- A copper contact, 4 mm thick, is screwed to an aluminium post cap, with a hollow sheet saddle in between. Three steel shims, each 0.5 mm thick, lie between the saddle's deck and the contact. This part stands inside the saddle, round one of the two M8 screws, and keeps the screw from crushing it.
- Between the cap and the underside of the saddle's deck there is 12.5 mm. The deck is 2 mm thick and 54 mm long, and the saddle's sides stand 36 mm apart.
- The screw's axis is 18 mm from the post's axis. The cap's flat boss reaches nearly 26 mm from the post's axis.
- Clamping force: 5 kN a screw. This holds the contact by friction against the line's pull of 200 N.
- Outdoor air, -60 to +40 °C, for 25 years.
- Two for each of three poles, at 1,500 switches a year: 9,000.

Without a sleeve the screw would pull contact and deck down between the saddle's sides. In the middle of a 36 mm span, 5 kN gives 5,000 x 36 / 4 = 45,000 N mm. Over half the saddle's length that bends 4 mm of copper and 2 mm of steel with about 45,000 / 90 = 500 MPa, so both would sag.

The sleeve is 12.5 mm long and fills the height exactly, so that the screw clamps solid metal. Its 9 mm bore clears the M8 screw. The outside is 14 mm: it then reaches 18 + 7 = 25 mm from the post's axis and stands wholly on the boss's flat. The ring's area is 90 mm², so 5 kN presses on sleeve and cap with 55 MPa.

S235 bears that easily. The sleeve is drilled and parted off bright bar, whose outside needs no turning, and then zinc plated. It has no other features.

CAD program (build123d, mm):

```python
"""Saddle sleeve."""

from build123d import *

CLEAR = {5: 5.5, 6: 6.6, 8: 9, 10: 11, 12: 14}
Z_RAIL = 35
RAIL_H = 45
Z_FRAME = Z_RAIL + RAIL_H
SLEEVE_PROUD = 1
BUSH_FLANGE_T = 3
STOP_PLATE_T = 6
Z_SLEEVE = Z_FRAME + SLEEVE_PROUD
Z_STOP_PLATE = Z_SLEEVE + BUSH_FLANGE_T
LEVER_T = 3
DISH_T = 1
Z_LEVER = Z_STOP_PLATE + STOP_PLATE_T
Z_TURNING = Z_LEVER + LEVER_T + DISH_T
POST_H = 215
STIFFENER_T = 2
Z_STIFFENER = Z_TURNING + POST_H
Z_BLADE = Z_STIFFENER + STIFFENER_T
SADDLE_T = 2
SHIMS = 3
SHIM_T = 0.5
CONTACT_RISE = Z_BLADE - Z_FRAME - POST_H
SADDLE_H = CONTACT_RISE - SHIMS * SHIM_T
SADDLE_SLEEVE_D, SADDLE_SLEEVE_L = 14, SADDLE_H - SADDLE_T  # inside the saddle, so that each screw clamps solid metal
bore = CLEAR[8]
outside = SADDLE_SLEEVE_D
height = SADDLE_SLEEVE_L

with BuildPart() as part:
    with BuildSketch():
        Circle(outside / 2)
        Circle(bore / 2, mode=Mode.SUBTRACT)
    extrude(amount=height)

result = part.part
```
